One of two swinging rails that carry rolls above a toaster, this part turns about a horizontal axis in open-topped notches, 2.35 mm wide, in 0.5 mm sheet at y ±152.5 from mid-length. The housing's lip, 1.4 mm above the axis at y ±149.5 to ±151, keeps it down in them. A cam plate at y 162 to 163.5, with a 2.4 mm slot, drives a pin 36 mm from the axis and turns the rail 63.5°; with the rail raised, the pin is 15° below horizontal on the -x side. Stowed, the rail lies flat at axis height in a gap from x -43.5 to -52.5 (from the axis) and, at its ends, from y ±142 to ±149.5; raised, it leans toward -x, stands at least 40 mm above the axis and carries food that presses 1 N down and, if round, up to 0.87 N outward, beside hot air, and 150,000 are needed a year.

A single bent wire can be rail, legs, pivots and crank at once, with no joints to loosen. I use 2.2 mm stainless 304, which resists hot, damp air, touches food safely and runs in the 2.35 mm notches. A CNC bender makes it.

The legs are 50 mm long and stand at y ±147.5, so the stowed rail fits the gap on three sides. After 63.5° of swing they lean 26.5° from vertical, which puts the rail 50 x cos 26.5° = 45 mm above the axis.

Only the far end is driven; the near leg follows through the wire's twist. With the load at the near end, 1 x 22.3 + 0.87 x 44.7 = 61 N mm twists the 295 mm rail by about 0.10 rad. The near corner then drops about 2.6 mm, to 42 mm above the axis, which is still enough.

The rail's corners have a 7 mm centreline radius and the tight bends 2.75 mm. The crank runs at y 157, and its pin reaches y 166, through the cam plate.

The part in CadQuery (millimetres):

```python
"""Front hoop."""

from math import cos, radians, sin, sqrt
import cadquery as cq

HOOP_D, HOOP_Y, HOOP_LEG, HOOP_LEAN, HOOP_R = 2.2, 147.5, 50, 26.5, 7
PIVOT_X = 4.5
PIVOT_Z = 177
BEARING_Y = 152.5
CRANK = 36
CRANK_DROP = 15
CRANK_Y = 157
CAM_Y = 162


def crank_pin(k, drop):
    """Where the crank pin of the hoop on side k stands."""
    return k * (PIVOT_X + CRANK * cos(radians(drop))), PIVOT_Z - CRANK * sin(radians(drop))


def hoop_path(k):
    """The corners of a hoop about its pivot, each bend with its radius. The crank comes last, at the far end (+y)."""
    x, z = k * HOOP_LEG * sin(radians(HOOP_LEAN)), HOOP_LEG * cos(radians(HOOP_LEAN))
    u, v = crank_pin(k, CRANK_DROP)
    u, v, y, r = u - k * PIVOT_X, v - PIVOT_Z, CRANK_Y, 1.25 * HOOP_D
    return [(0, -BEARING_Y - 4, 0), (0, -HOOP_Y, 0, r), (x, -HOOP_Y, z, HOOP_R), (x, HOOP_Y, z, HOOP_R), (0, HOOP_Y, 0, r), (0, y, 0, r), (u, y, v, r), (u, CAM_Y + 4, v)]


def bent_path(corners):
    """The wire through the corners, each a right angle rounded to its radius."""
    points = [cq.Vector(*c[:3]) for c in corners]
    edges, start = [], points[0]
    for i in range(1, len(corners) - 1):
        p, r = points[i], corners[i][3]
        a = (points[i - 1] - p).normalized() * r
        b = (points[i + 1] - p).normalized() * r
        edges.append(cq.Edge.makeLine(start, p + a))
        edges.append(cq.Edge.makeThreePointArc(p + a, p + (a + b) * (1 - sqrt(0.5)), p + b))
        start = p + b
    edges.append(cq.Edge.makeLine(start, points[-1]))
    return cq.Wire.assembleEdges(edges)


d = HOOP_D
corners = hoop_path(-1)

result = cq.Workplane("ZX", origin=corners[0]).circle(d / 2).sweep(bent_path(corners))
```
